To lock a tailstock's quill, a hand lever must pull on an M10 stud with about 3 kN, and this piece is the nut between them. The stud stands 19 mm out of a steel shim washer, 16 mm across, which the piece presses on as it turns; the lever is an 8 mm steel rod that leaves at right angles to the stud, stays joined for good, and takes 100 N by hand some 60 mm from the stud's axis. It is used many times a day in cutting fluid, close to the operator's knuckles, and 300 are made a year.

A permanent joint to a steel rod points to welding, and S235 welds without preheating. The hub is turned from bar, welded to the lever, then tapped, so that heat cannot distort the thread. Zinc plating comes last and covers the weld.

It is 19 mm long, the full free length of the stud, so the thread has nearly two diameters of engagement and no stud end sticks out. The sides bulge to 21 mm at mid-height, so knuckles brush past a rounded surface. The flat foot is 16 mm across to match the shim: 3 kN on about 120 mm² is 25 N/mm².

The bulge is also widest where the lever joins. There an 8.1 mm hole, 3 mm deep, gives the rod a flat seat and locates it for welding. Its bottom is 7.5 mm from the axis, which leaves 2.5 mm of steel outside the M10 thread.

CAD program (CadQuery, mm):

```python
"""Lock hub."""

import cadquery as cq

LOCK_THREAD = 10
HUB_D, HUB_FOOT, HUB_END, HUB_L = 21, 16, 14, 19
LEVER_D = 8
LEVER_SEAT = 7.5

hub = (
    cq.Workplane("XZ")
    .moveTo(0, 0)
    .lineTo(HUB_FOOT / 2, 0)
    .threePointArc((HUB_D / 2, HUB_L / 2), (HUB_END / 2, HUB_L))
    .lineTo(0, HUB_L)
    .close()
    .revolve(360, (0, 0), (0, 1))
    .faces(">Z")
    .workplane(origin=(0, 0, HUB_L))
    .hole(LOCK_THREAD)
)

# seat that the lever is welded in
seat = (
    cq.Workplane("YZ", origin=(LEVER_SEAT, 0, HUB_L / 2))
    .circle(LEVER_D / 2 + 0.05)
    .extrude(HUB_D / 2)
)

result = hub.cut(seat)
```
